To lift a 30 kg laboratory machine, two people each put one hand into a recess in its flank. The recess sits behind a 1.5 mm steel side panel, whose arched opening has its flat lower edge 26 mm above the bench; measured to sharp corners, it is about 125 mm wide there, 97 mm at the shoulders and 40 mm high. All four corners are rounded by 8 mm, so it is nowhere wider than 117 mm. Two M3 studs point inward from the panel, 71 mm to either side of the middle and 46 mm above the bench. Behind the panel's outer face there is 36 mm of depth, and the chassis reaches up to 16 mm above the bench. Each hand takes 150 N, to be doubled for jerks. Mains electrics lie behind, and the outside is wiped with disinfectant. The yearly need is 800.

The recess has to carry a hand's load and close off the electrics, so it is one closed cup of flame-retardant ABS. Injection moulding gives cup, flange and neck in one shot, and 800 a year can carry a small tool.

The walls are 3 mm thick. Outside, the cup is 25 mm deep, which leaves 22 mm for the fingers. Its sides narrow by 1 in 20 toward the floor, so it leaves the mould easily.

A neck fills the panel's opening. When someone lifts, the neck bears on the steel edge, and the two studs don't have to carry the machine. Behind the panel, a 160 × 54 mm flange spreads the load and takes the studs in 4.5 mm holes, with play for their position. The flange's root is rounded by 0.75 mm at the back, and the cup's floor by 1.5 mm inside.

The part in CadQuery (millimetres):

```python
"""Grip. A hand pocket behind the side panel, whose outer face is z = 0; y is the height above the bench. Lifted, its neck bears on the steel."""

import cadquery as cq

SIDES = (-1, 1)
CLEAR = {3: 3.4, 4: 4.5, 5: 5.5, 6: 6.6, 8: 9.0, 10: 11.0}
GRIP = dict(foot=62, shoulder=48, z0=26, shoulder_z=61, crown=66, r=8)
GRIP_DEPTH, GRIP_WALL = 25, 3
GRIP_FLANGE = dict(size=(160, 54), r=4, z=46, stud_y=71)
SIDE_PANEL = dict(inset=33, r=8, thick=1.5, gap=0.5)  # the machine's steel flanks; only their thickness is used here


def grid(dx, dy, at=(0, 0)):
    """The corners of a dx by dy rectangle, or its two ends if one side is nil."""
    return sorted({(at[0] + i * dx / 2, at[1] + j * dy / 2) for i in SIDES for j in SIDES})


GRIP_STUDS = grid(2 * GRIP_FLANGE["stud_y"], 0, (0, GRIP_FLANGE["z"]))


def tapered(start, end):
    """A ruled body between two outlines that stand in place."""
    return cq.Workplane(obj=cq.Solid.makeLoft([start, end], True))


def grip_outline(z, grow):
    """A trapezoid with an arched top and round corners, at height z."""
    s = GRIP
    wire = (
        cq.Workplane("XY", origin=(0, 0, z))
        .moveTo(-s["shoulder"], s["shoulder_z"])
        .lineTo(-s["foot"], s["z0"])
        .lineTo(s["foot"], s["z0"])
        .lineTo(s["shoulder"], s["shoulder_z"])
        .threePointArc((0, s["crown"]), (-s["shoulder"], s["shoulder_z"]))
        .close()
        .val()
    )
    face = cq.Face.makeFromWires(wire)
    outline = face.fillet2D(s["r"], face.Vertices()).outerWire()
    return outline.offset2D(grow, "intersection")[0] if grow else outline


def grip_body(inset=0.0):
    """The pocket's outside, or the surface so far within it; it narrows toward its floor."""
    narrowing = lambda z: (z + SIDE_PANEL["thick"]) / 20 - inset
    floor, mouth = inset - GRIP_DEPTH, 0 if inset else -SIDE_PANEL["thick"]
    return (
        tapered(grip_outline(floor, narrowing(floor)), grip_outline(mouth, narrowing(mouth)))
        .faces("<Z")
        .edges()
        .fillet(GRIP_WALL + 1.5 - inset)
    )


t, f = SIDE_PANEL["thick"], GRIP_FLANGE
flange = (
    cq.Workplane("XY", origin=(0, 0, -t))
    .moveTo(0, f["z"])
    .rect(*f["size"])
    .extrude(-GRIP_WALL)
    .edges("|Z")
    .fillet(f["r"])
    .pushPoints(GRIP_STUDS)
    .circle(CLEAR[4] / 2)
    .cutBlind(-GRIP_WALL)
)

# the pocket's root on the back of the flange
back = -t - GRIP_WALL
root = cq.selectors.BoxSelector(
    (-GRIP["foot"] - 3, GRIP["z0"] - 3, back - 0.1),
    (GRIP["foot"] + 3, GRIP["crown"] + 3, back + 0.1),
)

result = (
    grip_body()
    .union(tapered(grip_outline(-t, 0), grip_outline(0, -0.1)))
    .union(flange)
    .edges(root)
    .fillet(GRIP_WALL / 4)
    .cut(grip_body(GRIP_WALL))
)
```
